The steel disc of a table clamp would bruise the table's underside, so it gets a cap. Datum: the disc's rim face, toward the table.

- Disc: 30 mm across and 2 mm thick. Its rim is flat outside a radius of 12.5 mm. Inside, it slopes back to a flat middle, 4 mm below the datum and about 8 mm across.
- A rivet head, 5.2 mm across and 1.4 mm high, stands on that middle and turns against the disc.
- Force: up to 1,500 N on the table, without the cap's middle caving in.
- The clamp's frame is 22 mm from the disc's axis.
- Pushed on by hand, without glue, and not lost in use.
- Must not mark varnished wood.
- 100,000 a year.

HDPE is softer than varnish on hard wood, tough, and elastic enough to snap over steel. The cap is moulded in a simple two-part tool, and its bead strips off the core.

The floor is 2.5 mm thick and rests on the disc's rim. Over the hollow middle it would sag, so two ring ribs, 1.5 mm thick at radii of 3.7 and 7.8 mm, reach down to the dish and prop it. The inner one passes 0.35 mm outside the rivet head, which can turn freely.

The wall brings the cap to 33.5 mm across, 5 mm clear of the frame. A bead 0.6 mm high catches behind the rim. It only holds the cap on: the clamp's force squeezes floor and ribs against the disc and never reaches the bead.

The part in FreeCAD (millimetres):

```python
"""Disc cover. A cap, sole at the origin, whose bead snaps behind the disc's rim; ring ribs prop its floor on the dish."""

from math import atan2, sin, tan
import FreeCAD as App
import Part
from FreeCAD import Vector

BEAD = 0.6
DISC_D, DISC_T, DISC_RISE, DISC_CONE_R, DISC_HOLE = 30, 2, 4, (5, 12), 3.8
COVER_D, COVER_H = 33.5, 6.5
COVER_FLOOR, COVER_RIBS, COVER_RIB_T = 2.5, (3.7, 7.8), 1.5  # radii of the ring ribs


def outline(*corners):
    """A polygon through corners (u, v), or (u, v, radius) where they are rounded."""
    points = [Vector(corner[0], 0, corner[1]) for corner in corners]
    edges, path = [], []
    for i, corner in enumerate(corners):
        point = points[i]
        if len(corner) == 3:
            radius = corner[2]
            before = (points[i - 1] - point).normalize()
            after = (points[(i + 1) % len(points)] - point).normalize()
            half = before.getAngle(after) / 2
            start = point + before * (radius / tan(half))
            end = point + after * (radius / tan(half))
            middle = point + (before + after).normalize() * (radius / sin(half) - radius)
            path.append((start, middle, end))
        else:
            path.append((point, None, point))
    for i, (start, middle, end) in enumerate(path):
        if middle is not None:
            edges.append(Part.Arc(start, middle, end).toShape())
        edges.append(Part.LineSegment(end, path[(i + 1) % len(path)][0]).toShape())
    return Part.Face(Part.Wire(edges))


def turn(face):
    return face.revolve(Vector(0, 0, 0), Vector(0, 0, 1), 360)


def disc_section(inner=DISC_HOLE / 2, outer=DISC_D / 2):
    """Corners of the dish's back and of its face, each from the middle outward."""
    (start, end), t = DISC_CONE_R, DISC_T
    shift = t * tan(atan2(DISC_RISE, end - start) / 2)
    return ([(inner, 0), (start, 0, 2 * t), (end, DISC_RISE, t), (outer, DISC_RISE)],
            [(inner, t), (start - shift, t, t), (end - shift, DISC_RISE + t, 2 * t), (outer, DISC_RISE + t)])


def make_disc():
    back, face = disc_section()
    return turn(outline(*back, *face[::-1]))


r, seat, w = DISC_D / 2, -COVER_FLOOR - DISC_T, COVER_RIB_T / 2
cover = turn(outline((0, 0), (0, -COVER_FLOOR), (r, -COVER_FLOOR), (r, seat), (r - BEAD, seat - 0.3), (r - BEAD, seat - 0.7), (r, -COVER_H),
                     (COVER_D / 2, -COVER_H), (COVER_D / 2 - 0.2, 0, 1)))
for radius in COVER_RIBS:
    rib = turn(outline((radius - w, -COVER_FLOOR), (radius + 0.1 - w, -COVER_FLOOR - DISC_RISE),
                       (radius + w - 0.1, -COVER_FLOOR - DISC_RISE), (radius + w, -COVER_FLOOR)))
    cover = cover.fuse(rib)
cover = cover.cut(make_disc().translated(Vector(0, 0, seat - DISC_RISE))).removeSplitter()

result = cover
Part.show(result)
```
